- Presses a row of six transistors onto a heat-conducting pad on an aluminium plate, so that a motor controller stays cool.
- Datum: the middle of the row, on the plate's top face.
- Transistors: plastic bodies 10 mm wide along the row and 16 mm long across it, at 15 mm pitch. Their tops are 5 mm above the plate.
- The controller's board edge is 3 mm from the row's centre line on the inner side, over the bodies' inner ends, and rises above their tops.
- The aluminium plate ends 9 mm from the centre line on the outer side.
- M3 fixings can go into the plate between the bodies, 2.5 mm outward of the centre line.
- All six must be pressed alike; the pad goes from 0.5 to 0.4 mm.
- Dry, inside a closed hull, with vibration. 2,000 a year.

Six separate clips would mean six fixings in a cramped row. One bar with three screws does the same work if each screw serves a pair. The holes are at the middle and 30 mm to each side, so every transistor lies 7.5 mm from its screw and takes half of that screw's force.

The bar is 9 mm wide, centred on the screws. Its inner edge stays 1 mm clear of the controller's board, and its outer edge ends 1 mm inside the ends of the bodies. At 86 mm long it just covers the outermost bodies. It touches only plastic, so steel needs no insulation here.

It is laser cut from 3 mm S235 with 3.4 mm holes and 2 mm corners, then tumbled, so that no burr marks the bodies, and zinc plated.

The part in build123d (millimetres):

```python
"""Transistor clamp. Bears on the plastic bodies of six transistors, with a screw between each pair.
The origin is the middle of its underside, 2.5 outward of the row's middle and 5 above the aluminium plate; y runs along the row."""

from build123d import *

PLATE_T = 3
TRANSISTOR_PITCH = 15
CLAMP_BAR = (9, 86)
CLEAR = {2: 2.4, 3: 3.4, 4: 4.5, 6: 6.6, 8: 9}


def plate(width, length, t, holes=(), d=0, corner=2):
    with BuildPart() as flat:
        with BuildSketch():
            RectangleRounded(width, length, corner)
            if holes:
                with Locations(*holes):
                    Circle(d / 2, mode=Mode.SUBTRACT)
        extrude(amount=t)
    return flat.part


CLAMP_BAR_SCREWS = [k * 2 * TRANSISTOR_PITCH for k in (-1, 0, 1)]

result = plate(*CLAMP_BAR, PLATE_T, [(0, y) for y in CLAMP_BAR_SCREWS], CLEAR[3])
```
